On top of a drone's leaning mast, a satellite receiver with a compass has to sit level and keep its heading. Put the origin at the middle of the receiver's flat underside. It has three M2.5 threads, 7 mm deep, on a 21 mm radius at 0°, 120° and 240° from +x, and its lead leaves at the centre.

The mast is a tube of 20 mm outside and 18 mm inside. Its axis passes through the origin and runs down toward -x, 20° from vertical; the tube ends 8.5 mm down that axis, and a 3.1 mm hole pierces its +y wall at 23.5 mm. The joint is never taken apart. Expect 30 N sideways knocks on the receiver. Two pieces a year will do.

The piece turns a 20° lean into a level seat, so its two ends don't share an axis. Powder-printed PA12 gives that shape directly, at two a year and without tooling.

The level flange is 50 mm across and 3 mm thick; M2.5 x 8 screws from below then reach 5 mm into the receiver's threads. They must be of A4 stainless steel: ordinary steel can become magnetised, and so near the compass it would pull the heading. Below it the body blends into a 25 mm collar round the mast.

The joint is permanent, so I glue it. The socket is 20.3 mm in diameter and about 22 mm deep, leaving 0.15 mm all round for epoxy, with a small bevel at the mouth to start the tube. Glue alone would leave the heading to the eye, so a 3 x 6 mm dowel, also of A4 stainless, passes through the collar's wall into the hole in the mast and sets the angle while the epoxy cures. A 10 mm passage along the mast's axis takes the lead straight down into the tube.

The model, in CadQuery:

```python
"""Mast head. Its top face, at z = 0, carries the GNSS puck."""

from math import cos, radians, sin
import cadquery as cq

MAST_LEAN = 20
MAST_D = 20
MAST_START = 15
MAST_L = 118
MAST_PIN_AT = 118
MAST_COLLAR = 25
PIN_HOLE = 3.1
PUCK_RISE = 133
PUCK_SCREW_R = 21
HEAD_PLAY = 0.3
HEAD_SOCKET = 31
HEAD_COLLAR = 13


def mast_plane(z):
    """Plane square to the leaning mast, z along its axis."""
    s, c = sin(radians(MAST_LEAN)), cos(radians(MAST_LEAN))
    return cq.Plane(origin=(z * s, 0, z * c), xDir=(c, 0, -s), normal=(s, 0, c))


top = PUCK_RISE / cos(radians(MAST_LEAN))
socket = mast_plane(-HEAD_SOCKET)

upper_ring = cq.Workplane("XY", origin=(0, 0, -3)).circle(14.5).val()
lower_ring = (
    cq.Workplane(mast_plane(HEAD_COLLAR - HEAD_SOCKET))
    .circle(MAST_COLLAR / 2 - 0.5)
    .val()
)
neck = cq.Solid.makeLoft([upper_ring, lower_ring])
collar = cq.Workplane(socket).circle(MAST_COLLAR / 2).extrude(HEAD_COLLAR)
plate = cq.Workplane("XY").circle(PUCK_SCREW_R + 4).extrude(-3)

bore = (
    cq.Workplane(mast_plane(MAST_START + MAST_L - top))
    .circle((MAST_D + HEAD_PLAY) / 2)
    .extrude(-30)
)
pin_hole = (
    cq.Workplane("XZ", origin=mast_plane(MAST_PIN_AT - top).origin.toTuple())
    .circle(PIN_HOLE / 2)
    .extrude(-MAST_D)
)
lead_in = cq.Solid.makeCone(
    MAST_D / 2 + 0.7, MAST_D / 2, 0.7, pnt=socket.origin, dir=socket.zDir
)
lead_hole = cq.Workplane(mast_plane(0)).circle(5).extrude(15, both=True)  # GNSS lead
puck_holes = (
    cq.Workplane("XY").polarArray(PUCK_SCREW_R, 0, 360, 3).circle(1.45).extrude(-3)
)

result = (
    cq.Workplane(obj=neck)
    .union(collar)
    .union(plate)
    .cut(bore)
    .cut(pin_hole)
    .cut(cq.Workplane(obj=lead_in))
    .cut(lead_hole)
    .cut(puck_holes)
)
```
